Two parallel rails form the bed of a wooden view camera and guide the carriage that focuses it. Measured from the rail's centreline, its underside and the camera's front, a sill sits over the rail from 19 to 55 mm. The carriage slides 18 mm up, between screw stops at 77 and 337 mm. On the outer side, 15 mm from the centreline, a 1.5 mm brass hook, 96 mm long, reaches 7.6 mm inward with its top at 11.8 mm; a push on the camera can lift its end with 35 N. On the inner side, cross members enter with tongues 7.75 mm long, between heights of 6 and 12 mm. A brass rack, 6 x 4 x 158 mm, lies along the centreline, centred at 226.7 mm with its top at 17.9 mm. The bed is used outdoors, and 400 rails are needed a year.

The rail has to guide, hold down and carry a rack, all in one straight strip. I saw it from cherry, 30 x 18 x 331 mm, with the grain lengthwise, so that its length hardly changes with damp.

A channel 6 mm high and 8 mm deep is routed along each side. The outer one takes the hook and the inner one the tongues. As both are alike, one rail serves left and right.

The lip above the hook is 6 mm thick. If 35 N bears on the last 32 mm of the hook, 4.2 mm out from the root, the lip sees 35 x 4.2 x 6 / (32 x 6²) = 0.8 MPa across the grain, which is low.

A web of 14 mm remains between the channels. The rack's bed is 6.2 mm wide and 4.1 mm deep, with round ends for the cutter. It lies over the web, 3.9 mm in from the channels' roots, so it does not thin the lips. Pilot holes for the rack, sill and stop screws keep the narrow web from splitting.

CAD program (CadQuery, mm):

```python
"""Rail."""

import math
import cadquery as cq

SILL_H = 28
RAIL_W, RAIL_H, RAIL_START, RAIL_END = 30, 18, 19, 350
CHANNEL_Z, CHANNEL_H, CHANNEL_DEPTH = 6, 6, 8
MODULE = 0.5
RACK_L = 158
RACK_W = 6
RACK_H = 4
RACK_SUNK = 0.1
FOCUS_IN, FOCUS_OUT = 12, 108
CARRIAGE_L = 134
SHAFT_Y = 178
PITCH = math.pi * MODULE
RACK_Y = SHAFT_Y + PITCH * round((FOCUS_OUT - FOCUS_IN) / 2 / PITCH)
RACK_TOP = RAIL_H - RACK_SUNK
FRAME_Y = 92
SIDES = (-1, 1)

# Diameter, length, height where the head bears, places along the rail
SCREWS = {
    "Rail screw": (3, 25, SILL_H, [42]),
    "Rack screw": (2, 12, RACK_TOP, [RACK_Y + s * (RACK_L / 2 - 6) for s in SIDES]),
    "Stop screw": (3, 14, RAIL_H, [FRAME_Y - FOCUS_IN - 3, FRAME_Y + CARRIAGE_L + FOCUS_OUT + 3]),
}


def pilot_holes(name):
    d, length, z, places = SCREWS[name]
    return (
        cq.Workplane("XY", origin=(0, 0, z))
        .pushPoints([(0, y) for y in places])
        .circle(round(d * 14) / 40)
        .extrude(-(length + 0.5))
    )


rail_l = RAIL_END - RAIL_START
rail = cq.Workplane("XY", origin=(0, RAIL_START, 0)).box(
    RAIL_W, rail_l, RAIL_H, centered=(True, False, False)
)

channels = (
    cq.Workplane("XY", origin=(0, RAIL_START, CHANNEL_Z))
    .pushPoints([(s * (RAIL_W - CHANNEL_DEPTH) / 2, 0) for s in SIDES])
    .box(CHANNEL_DEPTH, rail_l, CHANNEL_H, centered=(True, False, False))
)
rail = rail.cut(channels)

rack_recess = (
    cq.Workplane("XY", origin=(0, RACK_Y, RACK_TOP - RACK_H))
    .rect(RACK_W + 0.2, RACK_L + RACK_W)
    .extrude(RACK_H + RACK_SUNK)
    .edges("|Z")
    .fillet(3)
)
rail = rail.cut(rack_recess)

for name in SCREWS:
    rail = rail.cut(pilot_holes(name))

result = rail
```
